Current of 20 mA at 3.3 V must reach a laser on a disc that turns at 17 rpm, through gold slip rings 3.6 mm wide on the disc's underside, and this part is the sliding contact: one for a ring of 8.5 mm mean radius and an identical one for a ring of 13.2 mm, 120,000 a year. It sits 2.0 mm below the rings on two plastic studs, 1.6 mm thick and 4 mm apart, whose midpoint lies 12.1 mm from the contact point, along a line at 45° to the radius there. Contact is by bought silver rivets with a domed head, 2 mm wide and 0.5 high, on a 1 mm shank; the thin gold allows at most 0.2 N at each, a single speck of dirt should not put the laser out, and a wire, 1 mm over its insulation, is soldered on.

Two fingers give two contacts, so one can lift off dirt while the other conducts. They lie 2.8 mm apart, and at 45° to the radius their tracks run about 2 mm apart, both within the ring.

Light force needs a long, thin spring. I stamp it from spring-hard phosphor bronze, 0.12 mm thick, with fingers 9.5 mm long and 2.2 wide. That gives about 0.12 N/mm. The model shows the wiper as it sits, its fingers raised 8°; the press tool must leave them at 16°. Bent 8° further than it sits, a finger is pushed back 1.3 mm and presses with 0.16 N, and an error of 0.1 mm in height changes that by only 0.012 N. Stress at the root is 0.16 x 9.5 / 0.0053, about 290 MPa, which hard bronze stands.

The base has two 1.8 mm holes for the studs, which are then headed over it. Behind it a tail with a 0.9 mm eye takes the wire, away from the plastic studs. Each finger ends in a 1.1 mm hole for its rivet.

The model, in FreeCAD:

```python
"""Wiper. Two light fingers on a staked base, with a solder eye behind. Drawn as it sits under the disc, its fingers raised 8 degrees; it is made with them raised 16."""

import FreeCAD as App
import Part
from FreeCAD import Vector

SLIP_PLAY = 0.2
WIPER_T = 0.12
WIPER_RISE = 8
WIPER_BEND_R = 1
FINGER_LENGTH, FINGER_WIDTH, FINGER_PITCH, FINGER_ROOT = 9.5, 2.2, 2.8, 0.6  # each finger presses with 0.16 N
WIPER_BASE = 4.2
WIPER_WIDTH = 7.4
WIPER_STUD_PITCH = 4
WIPER_TAIL = 2.4
RIVET_HOLE_D = 1.1
TAG_HOLE_D = 0.9
STUD_D = 1.6
Y = Vector(0, 1, 0)
Z = Vector(0, 0, 1)
WIPER_BEND = App.Placement(Vector(0, 0, 0), App.Rotation(Y, WIPER_RISE), Vector(0, 0, WIPER_T + WIPER_BEND_R))  # from a wiper's base to its fingers, which point along -X
WIPER_STUDS = [(WIPER_BASE / 2, side * WIPER_STUD_PITCH / 2) for side in (-1, 1)]


def wiper_blank(allowance=0):
    """The flat outline; the bend begins at x = 0 and takes up the allowance."""
    tip, eye = -FINGER_LENGTH - allowance, WIPER_BASE + WIPER_TAIL
    root = -allowance - FINGER_ROOT
    front, back = 0.5, WIPER_BASE - 0.5
    r = FINGER_WIDTH / 2
    outer, inner = (FINGER_PITCH + FINGER_WIDTH) / 2, (FINGER_PITCH - FINGER_WIDTH) / 2

    def lines(*points):
        return Part.makePolygon([Vector(x, y, 0) for x, y in points]).Edges

    def arc(*points):
        return [Part.Arc(*[Vector(x, y, 0) for x, y in points]).toShape()]

    outline = Part.Wire(
        lines((tip, -outer), (front, -outer), (front, -WIPER_WIDTH / 2), (back, -WIPER_WIDTH / 2), (back, -r), (eye, -r))
        + arc((eye, -r), (eye + r, 0), (eye, r))
        + lines((eye, r), (back, r), (back, WIPER_WIDTH / 2), (front, WIPER_WIDTH / 2), (front, outer), (tip, outer))
        + arc((tip, outer), (tip - r, FINGER_PITCH / 2), (tip, inner))
        + lines((tip, inner), (root, inner))
        + arc((root, inner), (root + inner, 0), (root, -inner))
        + lines((root, -inner), (tip, -inner))
        + arc((tip, -inner), (tip - r, -FINGER_PITCH / 2), (tip, -outer))
    )
    holes = []
    for spots, d in ((WIPER_STUDS, STUD_D + SLIP_PLAY), ([(tip, side * FINGER_PITCH / 2) for side in (-1, 1)], RIVET_HOLE_D), ([(eye, 0)], TAG_HOLE_D)):
        for x, y in spots:
            holes.append(Part.Face(Part.Wire([Part.makeCircle(d / 2, Vector(x, y, 0))])))
    return Part.Face(outline).cut(holes).Faces[0]


flat = wiper_blank().extrude(Z * WIPER_T)
# the upright edges at the corners of the base
corners = [
    e for e in flat.Edges
    if e.BoundBox.ZLength > WIPER_T / 2
    and min(abs(e.CenterOfMass.x - x) for x in (0.5, WIPER_BASE - 0.5)) < 0.01
]
flat = flat.makeFillet(2 * WIPER_T, corners)

base_side = Part.makeBox(20, 20, 2, Vector(0, -10, -1))
base = flat.common(base_side)
fingers = flat.cut(base_side).transformed(WIPER_BEND.toMatrix())

half = (FINGER_PITCH + FINGER_WIDTH) / 2
root = Part.Face(Part.makePolygon([
    Vector(0, -half, 0),
    Vector(0, half, 0),
    Vector(0, half, WIPER_T),
    Vector(0, -half, WIPER_T),
    Vector(0, -half, 0),
]))
bend = root.revolve(Vector(0, 0, WIPER_T + WIPER_BEND_R), Y, WIPER_RISE)

result = base.fuse([bend, fingers]).removeSplitter()
Part.show(result)
```
